A small magnifier in the back of an ophthalmoscope shows the lens number, and this piece keeps it in its seat from the inside. The magnifier's flange is 8.4 mm across; its inner face is the datum. From there a bore of 8.7 mm runs 3 mm inward, 1.4 mm through an ABS floor and 1.6 mm through a boss with a 1.35 mm wall. The turning number film lies 4 mm from the datum and must not be touched. The view through the 6 mm lens has to stay open. A fingertip may push the magnifier inward with 5 N. Nothing may loosen or shed dust near the film; 40,000 are needed a year.

With a plain bore on one side and a moving film on the other, the simplest fixing is a sleeve that presses in and needs neither glue nor screws. It is moulded in ABS, the same material as the boss, so both expand alike.

The sleeve is 8.8 mm across in the 8.7 mm bore. The 0.1 mm squeeze is 1.1% of the diameter, shared in the boss between two walls of similar thickness, so each takes roughly half there. Its grip against a 5 N push is to be tested on samples.

It is 3 mm long, which fills the bore and stops 1 mm short of the film. A 0.3 mm chamfer on the leading edge starts it straight and avoids shaving dust off the bore. The 6 mm hole matches the lens and is slightly drafted; it leaves a 1.4 mm wall that bears on the magnifier's flange.

The part in CadQuery (millimetres):

```python
"""Magnifier retainer."""

import cadquery as cq

DRAFT = 0.6
READOUT_D = 6
RETAINER_D = 8.8
RETAINER_H = 3
RETAINER_LEAD = 0.3

sleeve = (
    cq.Workplane("XY")
    .circle(RETAINER_D / 2)
    .extrude(RETAINER_H)
    .faces("<Z")
    .edges()
    .chamfer(RETAINER_LEAD)
    .faces(">Z")
    .workplane()
    .circle(READOUT_D / 2)
    .cutBlind(-RETAINER_H, taper=DRAFT)
)

result = sleeve
```
